Two of these hang under the belly of a 15 kg unmanned aeroplane, and a catapult pulls the aircraft forward by them. Heights are from the underside of its inner floor.
- The catapult's fork is 5.5 mm thick, with a slot for an 8 mm neck. Its middle is 7.5 mm below the datum, and it pulls 500 N forward.
- The floor is 2 mm thick with an 8.4 mm hole. The skin below it has an 11.6 mm hole, and its outer face is 1.3 mm below the datum.
- An aluminium block stands on the floor. It has a reamed 8 mm seat from 2 to 13 mm up, then an M6 thread to 26 mm.
- The fork must not slip off downward.
- A worn part is changed from outside, with simple tools.
- Exposed to rain and grit; 2,000 a year.

The pull acts 9.5 mm below the point where the block takes hold, so it bends the part with 4,750 N mm. An M6 thread alone would see about 445 MPa at its root. I therefore give the stud an 8 mm pilot that fits the reamed seat over 10 mm. The stress there is 96 MPa, and the thread above only holds the stud in.

Below the floor, an 11 mm shoulder seats against the underside. The neck is 8 mm in diameter and 6 mm long, which gives the fork 0.5 mm of play, and a 16 mm head keeps the fork on. A 2.5 mm cross hole through the neck takes a tommy bar.

I give the M6 thread a nylon locking patch, which the program names in a comment. Without it the stud could shake loose, and drop from the aircraft or let go on the catapult. The patch can drag with up to about 3 N m, so the tommy bar is of hardened steel and is turned by both ends.

All of this is round, so it is turned from bar and then cross-drilled. Stainless 303 cuts freely and needs no coating that the fork would wear through.

The part in CadQuery (millimetres):

```python
"""Launch stud."""

import cadquery as cq

FLOOR_T = 2
STUD_BLOCK_H = 24
STUD_CROSS_Z = -7.5
STUD_SHOULDER = 11
STUD_PILOT, STUD_SEAT, STUD_THREAD = 8, 11, 6  # a pilot in a reamed seat takes the catapult's bending, and the thread only holds the stud in


def turned(profile):
    """A solid of revolution about z, from (radius, z) corners."""
    return cq.Workplane("XZ").polyline(profile).close().revolve(360, (0, 0, 0), (0, 1, 0))


PILOT_R, PILOT_END, STUD_END = STUD_PILOT / 2 - 0.015, FLOOR_T + STUD_SEAT - 1, FLOOR_T + STUD_BLOCK_H - 1
STUD_PROFILE = [(0, -14.5), (7, -14.5), (8, -13.5), (8, -11), (7.5, -10.5), (4, -10.5), (4, -4.5), (6.5, -4.5), (6.5, -2), (STUD_SHOULDER / 2, -2), (STUD_SHOULDER / 2, 0),
                (PILOT_R, 0), (PILOT_R, PILOT_END - 0.5), (PILOT_R - 0.5, PILOT_END), (2.3, PILOT_END), (2.3, PILOT_END + 2), (STUD_THREAD / 2, PILOT_END + 2),
                (STUD_THREAD / 2, STUD_END - 0.8), (STUD_THREAD / 2 - 0.8, STUD_END), (0, STUD_END)]  # M6, with a nylon locking patch

cross_hole = cq.Workplane("YZ", origin=(0, 0, STUD_CROSS_Z)).circle(1.25).extrude(10, both=True)  # for a tommy bar
stud = turned(STUD_PROFILE).cut(cross_hole)

result = stud
```
